An underwater robot's electronics sit in an acrylic tube of 114 mm outside diameter. Two lower halves already cradle it; you are designing the upper half that holds it down, two per robot and ten a year.

All sizes count from the tube's axis. The lower half stops 0.5 mm below the axis and has 3.3 mm pilot holes, 18 mm deep, at 66 mm to either side. Above, a plate lies 63 mm over the axis. Along the tube, the next part stands 18 mm from the clamp's middle plane.

Under water the housing tries to rise with at most 35 N, shared by both clamps. It must not slide when someone pulls off an end cap, and the acrylic must not be point loaded. Fresh water, 25 m deep.

Lift is small here: 18 N a clamp, or 9 N in each side of the strap. What matters is an even grip on acrylic, so the inside is a half circle of exactly the tube's 57 mm radius.

Only 6 mm is free between tube and plate. A 4 mm wall uses that and leaves 2 mm. The strap is 16 mm wide, which spreads the grip and stays well inside the 18 mm to the next part.

Ears reach out to 72 mm each side, with 4.5 mm holes at 66 mm. They are 9.5 mm thick, so they stay stiff while the screws pull. The saddle stops 0.5 mm above the axis, which leaves a 1 mm gap to the lower half. The screws therefore clamp the tube, not plastic on plastic, and friction holds it lengthwise.

Ten a year suit powder printing in PA12, which does not rust and gives slightly under the screws.

The model, in CadQuery:

```python
"""Main saddle, drawn about the tube's axis, which is Z; up is +Y."""

import cadquery as cq

MAIN_TUBE = (114, 6, 300)
CLAMP_T = 16
CLAMP_WALL = 4
CLAMP_EAR = 10
SIDES = (-1, 1)


def pair(pitch, x=0, y=0):
    return [(x + k * pitch / 2, y) for k in SIDES]


def clamp_pitch(tube):
    return tube[0] + 2 * CLAMP_WALL + CLAMP_EAR


tube = MAIN_TUBE

r, pitch = tube[0] / 2, clamp_pitch(tube)

below = cq.Workplane("XY").box(3 * r, 2 * r, 2 * CLAMP_T).translate((0, 0.5 - r, 0))
bore = cq.Workplane("XY").circle(r).extrude(CLAMP_T, both=True)
holes = (
    cq.Workplane("XZ", origin=(0, CLAMP_EAR, 0))
    .pushPoints(pair(pitch))
    .circle(4.5 / 2)
    .extrude(CLAMP_EAR)
)

result = (
    cq.Workplane("XY")
    .circle(r + CLAMP_WALL)
    .extrude(CLAMP_T / 2, both=True)
    .union(cq.Workplane("XY").box(pitch + CLAMP_EAR + 2, 2 * CLAMP_EAR, CLAMP_T))
    .cut(below)
    .cut(bore)
    .cut(holes)
)
```
